- A slim bar across the air intake of a toy supercar, with slanted struts, for looks.
- Datum: the top of the front splitter, on the centre line, level with its two fixing holes.
- Holes: Ø2.2 at 15.8 mm either side, through a plate 1.5 mm thick and open below.
- Intake: 29.4 mm to either side. The hood's lip is 7.5 mm up at the centre, 7.7 mm at 8 mm from it and 11.5 mm at the ends.
- A wall 7.3 mm high closes the intake 3.3 mm behind the holes as far as 13.4 mm from the centre, then sweeps back to 12.3 mm behind at 28.6 mm.
- Load: a 10 N knock from ahead, or from above on the ends, which the hood leaves bare: its edge lies 5.9 mm behind the holes at 20 mm from the centre and 13.7 mm behind at 29.6 mm. The splitter shields the bar from below.
- Quantity: 200,000 a year.

I follow the wall's sweep with a bar 2.4 mm deep and 1.4 mm high, moulded in white ABS to match the bodywork. Two struts, 2.4 mm wide, lean from the splitter up to the lip and cross the bar on the way.

Against a knock from ahead each end runs free for about 17 mm outside the struts. On its own it would break: swept back, it is only 2.1 mm thick square to its length, its height tapers to 1.1 mm in front, and 10 N × 15.5 mm on a section modulus of 0.88 mm³ is about 175 MPa. The wall saves it. Each end stands less than 1 mm in front of it, touches it first, and by then sees only about 22 MPa. So the small gap matters more than a thicker bar, which would also look heavy.

From above the wall can't save the ends. Beyond 23 mm from the centre they stand wholly in front of the hood's edge, and without a foot 10 N × 17 mm on a section modulus of 0.50 mm³ would be about 340 MPa, where ABS yields at about 40 MPa. So each end has a foot, 1.8 mm thick and from 22 to 28 mm from the centre, that stands on the splitter about 4.6 mm below. Only 9 mm stay free between strut and foot, and 0.19 × 10 N × 9 mm on the same section is 34 MPa. The last 1.4 mm beyond the foot see 28 MPa at most.

A 2 mm stud under each strut goes through the splitter, and a hot punch spreads its end below. That needs no screw and no room in front.

The model, in FreeCAD:

```python
"""Grille blade. The blade across the hood's mouth; its two struts are staked to the splitter and reach up to the lip, and a foot under each end stands on the splitter.

The brief's datum lies at (0, -55.3, 14.1); ahead is -y and up is +z."""

import math
import FreeCAD as App
import Part
from FreeCAD import Vector

DRAFT = 1
RIB_DRAFT = 0.6
STUD = 2
STUD_HEAD = (3.4, 1)
BLADE, BLADE_STRUT = [(0, -55.8, 17), (12.2, -55.3, 17), (29.2, -46, 19.2)], [(7.6, -55.2, 21.7), (14.6, -56.8, 14.1)]
BLADE_FOOT, BLADE_FOOT_TOP = [(22.1, -49.7), (27.9, -46.5), (28, -44.4), (22, -47.7)], 19.35  # its top lies within the sloping bar
SPLITTER_Z = (12.6, 14.1)
BLADE_STUDS = [((side * 15.8, -55.3), SPLITTER_Z[1] + 0.2, SPLITTER_Z[0]) for side in (1, -1)]


def pair(*solids):
    return [*solids, *(solid.mirror(Vector(0, 0, 0), Vector(1, 0, 0)) for solid in solids)]


def prism(points, way):
    """The polygon with these corners, extruded by the vector way."""
    return Part.Face(Part.makePolygon([*points, points[0]])).extrude(way)


def post(at, d, start, end, draft):
    """A round post of diameter d at start, which narrows by its draft toward end, below it."""
    long = start - end
    return Part.makeCone(d / 2, d / 2 - long * math.tan(math.radians(draft)), long, Vector(*at, start), Vector(0, 0, -1))


def stud(at, root, seat):
    """A stud and the head that a hot punch makes of its end, behind the seat."""
    return [post(at, STUD, root, seat, RIB_DRAFT), post(at, STUD_HEAD[0], seat, seat - STUD_HEAD[1], 20)]


def tab_section(y, inset):
    """The outline of the tab's flanks at y."""
    x, low, high = 0.9 - inset, 16 + inset, 22 - inset
    return Part.makePolygon([Vector(-x, y, low), Vector(x, y, low), Vector(x, y, high), Vector(-x, y, high), Vector(-x, y, low)])


solids = []
for start, end in zip(BLADE, BLADE[1:]):
    start, end = Vector(*start), Vector(*end)
    section = [start + Vector(0, deep, high) for deep, high in ((0, 0.15), (2.4, 0), (2.4, 1.4), (0, 1.25))]
    solids += pair(prism(section, end - start))

top, bottom = (Vector(*p) for p in BLADE_STRUT)
section = [top + Vector(wide, deep, 0) for wide, deep in ((0.1, 0), (2.3, 0), (2.4, 2.9), (0, 2.9))]
solids += pair(prism(section, bottom - top))

# the tab in the middle
front, back = BLADE[0][1] + 0.5, BLADE[0][1] + 1.9
tab_base, tab_top = BLADE[0][2] + 0.7, BLADE[0][2] + 3.2
spread = (tab_top - tab_base) * math.tan(math.radians(DRAFT * 0.8))
tab = prism([Vector(-1, front - spread, tab_base), Vector(-1, back + spread, tab_base), Vector(-1, back, tab_top), Vector(-1, front, tab_top)], Vector(2, 0, 0))
flanks = Part.makeLoft([tab_section(-53, 0), tab_section(-56, 3 * math.tan(math.radians(RIB_DRAFT)))], True, True)
solids.append(tab.common(flanks))

# the feet that take a knock from above
solids += pair(prism([Vector(x, y, SPLITTER_Z[1]) for x, y in BLADE_FOOT], Vector(0, 0, BLADE_FOOT_TOP - SPLITTER_Z[1])))

for each in BLADE_STUDS:
    solids += stud(*each)

result = solids[0].multiFuse(solids[1:]).removeSplitter()
Part.show(result)
```
